The operator of a reversing tapping head sets how far the tap runs on by turning a depth sleeve on the spindle with oily fingers; this part provides the grip and locks the sleeve anywhere within two turns of 1 mm pitch. It fits round the sleeve's foot, 19.96 mm across and 6.5 mm long, which has a 3.1 mm radial hole 3.25 mm behind its front face; under the hole lies a spindle groove 12 mm across, whose rear flank, 6.25 mm behind that face at the start of the range, must stop the sleeve after 2 mm. A chuck sleeve ends 0.2 mm in front of the foot, the whole turns at up to 3,500 rpm among chips and cutting oil, and the part must come off over a 19.46 mm spindle seat to let a stop arm pass, with 1,500 needed a year.

Only finger force and one small screw load this ring, so free-cutting steel is strong enough, and it turns, knurls and taps cleanly. It is blackened.

The 20 mm bore slips on the foot with 0.04 mm of play and clears the spindle's seat on the way off. At 6.5 mm wide the ring covers the foot exactly and stays out of the chuck sleeve's way.

One M3 hole at mid-width takes a dog-point screw. The screw passes through the foot, so it turns the sleeve, and then clamps on the groove's floor. Its 2 mm dog meets the rear flank after 2 mm of travel, which ends the range.

The outside is 28 mm because an 8 mm screw standing on the groove's 6 mm radius then ends flush at 14 mm, with nothing to catch a finger. That also leaves a 4 mm wall, or eight turns of M3 thread. A diamond knurl 0.3 mm deep gives grip in oil.

The model, in CadQuery:

```python
"""Depth collar."""

import math
import cadquery as cq

BREAK = 0.3  # broken edges
LOCK_D = 3
COLLAR_D = 28
COLLAR_W = 6.5
FOOT_D = 20
KNURL_TEETH, KNURL_DEPTH, KNURL_HELIX = 60, 0.3, 30

collar = (
    cq.Workplane("XY")
    .circle(COLLAR_D / 2)
    .extrude(COLLAR_W)
    .edges("%CIRCLE")
    .chamfer(0.5)
    .faces(">Z")
    .workplane()
    .hole(FOOT_D)
    .faces(">Z")
    .edges(cq.selectors.RadiusNthSelector(0))
    .chamfer(BREAK)
)

for hand in (1, -1):  # diamond knurl
    tooth = (
        cq.Workplane("XY")
        .box(KNURL_DEPTH * math.sqrt(2), KNURL_DEPTH * math.sqrt(2), 2 * COLLAR_W)
        .rotate((0, 0, 0), (0, 0, 1), 45)
        .rotate((0, 0, 0), (1, 0, 0), hand * KNURL_HELIX)
        .val()
    )
    knurl = (
        cq.Workplane("XY", origin=(0, 0, COLLAR_W / 2))
        .polarArray(COLLAR_D / 2, 0, 360, KNURL_TEETH)
        .eachpoint(lambda loc: tooth.moved(loc), useLocalCoordinates=True)
    )
    collar = collar.cut(knurl)

lock = (
    cq.Workplane("YZ", origin=(0, 0, COLLAR_W / 2))
    .circle(LOCK_D / 2)
    .extrude(COLLAR_D)
)
collar = collar.cut(lock)  # M3

result = collar
```
